The upper arm of an underwater manipulator is built from flanged lengths. This is the length next to the shoulder: 97 mm from face to face, between flanges of 124 mm diameter.

The forward neighbour centres with a spigot 77.94 mm wide and 3 mm high. It has clearance holes for twelve M6 x 25 screws on a 106 mm circle, through a 12 mm flange. The aft neighbour centres with a recess 84 mm wide and 4 mm deep, and has twelve M6 threads on the same circle. Its screws can only be put in from the side, between your two ends.

The arm is open to the sea inside. At worst the shoulder's drive bends it with 229 N m. One per vehicle, 12 a year.

It floods, so there is no pressure to hold, only bending. A thin tube between two flanges is the natural form, turned from 6061-T6 in two chuckings.

The tube is 82 mm outside and 73 mm inside. At 229 N m its 4.5 mm wall sees 11 MPa, so strength leaves ample room.

Both flanges are 12 mm thick. The forward one is threaded M6 right through and has a 78 mm recess, 4 mm deep, for the neighbour's spigot. The aft one has clearance holes and a spigot 3 mm high. Bending loads the worst screw with 2 × 229 / (12 × 0.053) = 0.7 kN.

Between the flanges 73 mm is clear, enough to bring in an M6 x 25 screw from the side. A 90 mm collar behind the forward flange and a 92 mm rib further aft stay inside the screw heads' path.

The model, in FreeCAD:

```python
"""Aft spool."""

import math
import FreeCAD as App
import Part
from FreeCAD import Vector


def sin(degrees):
    return math.sin(math.radians(degrees))


def cos(degrees):
    return math.cos(math.radians(degrees))


def polar(radius, degrees, centre=(0, 0)):
    return centre[0] + radius * cos(degrees), centre[1] + radius * sin(degrees)


UP = Vector(0, 0, 1)
CLEAR = {2: 2.4, 2.5: 2.9, 3: 3.4, 4: 4.5, 5: 5.5, 6: 6.6, 8: 9, 10: 11}
LEAD_IN = 0.5
SLIP = 0.03  # a spigot's radius under its bore's
ARM_JOINTS = (585, 790, 903, 1000)
AFT_FLANGE = 62
AFT_FLANGE_T = 12
AFT_BOLTS = (12, 53)
AFT_PILOT = 39


def turned(points, lead_in=LEAD_IN):
    """The half section (r, z) of a turned piece, with a lead-in on each square outside corner."""
    corners = [Vector(x, 0, z) for x, z in points]  # counterclockwise in (r, z)
    broken = []
    for before, c, after in zip(corners[-1:] + corners[:-1], corners, corners[1:] + corners[:1]):
        a, b = before - c, after - c
        square = abs(a.dot(b)) < 1e-6 and a.cross(b).y > 0
        if square and min(a.Length, b.Length) >= 2.9 * lead_in:
            broken += [c + way * (lead_in / way.Length) for way in (a, b)]
        else:
            broken.append(c)
    return Part.Face(Part.makePolygon(broken + broken[:1]))


def bolt_circle(count, radius, z, first=0):
    return [Vector(*polar(radius, first + 360 * k / count), z) for k in range(count)]


def drill(places, diameter, depth):
    return [Part.makeCylinder(diameter / 2, depth, place - UP * depth) for place in places]


def flange_screws(bolts, z):
    return bolt_circle(*bolts, z, 180 / bolts[0])


length, t, r, bore = ARM_JOINTS[3] - ARM_JOINTS[2], AFT_FLANGE_T, 41, 36.5
section = turned([
    (bore, 4), (AFT_PILOT, 4), (AFT_PILOT, 0), (AFT_FLANGE, 0), (AFT_FLANGE, t),
    (r + 4, t), (r + 4, t + 14), (r, t + 14),
    (r, length - t - 26), (r + 5, length - t - 26), (r + 5, length - t - 18), (r, length - t - 18),
    (r, length - t), (AFT_FLANGE, length - t), (AFT_FLANGE, length),
    (AFT_PILOT + 3 - SLIP, length), (AFT_PILOT + 3 - SLIP, length + 3), (bore, length + 3),
])
spool = section.revolve(Vector(0, 0, 0), UP, 360)
spool = spool.cut(drill(flange_screws(AFT_BOLTS, t), 6, t)
                  + drill(flange_screws(AFT_BOLTS, length), CLEAR[6], t))

result = spool
Part.show(result)
```
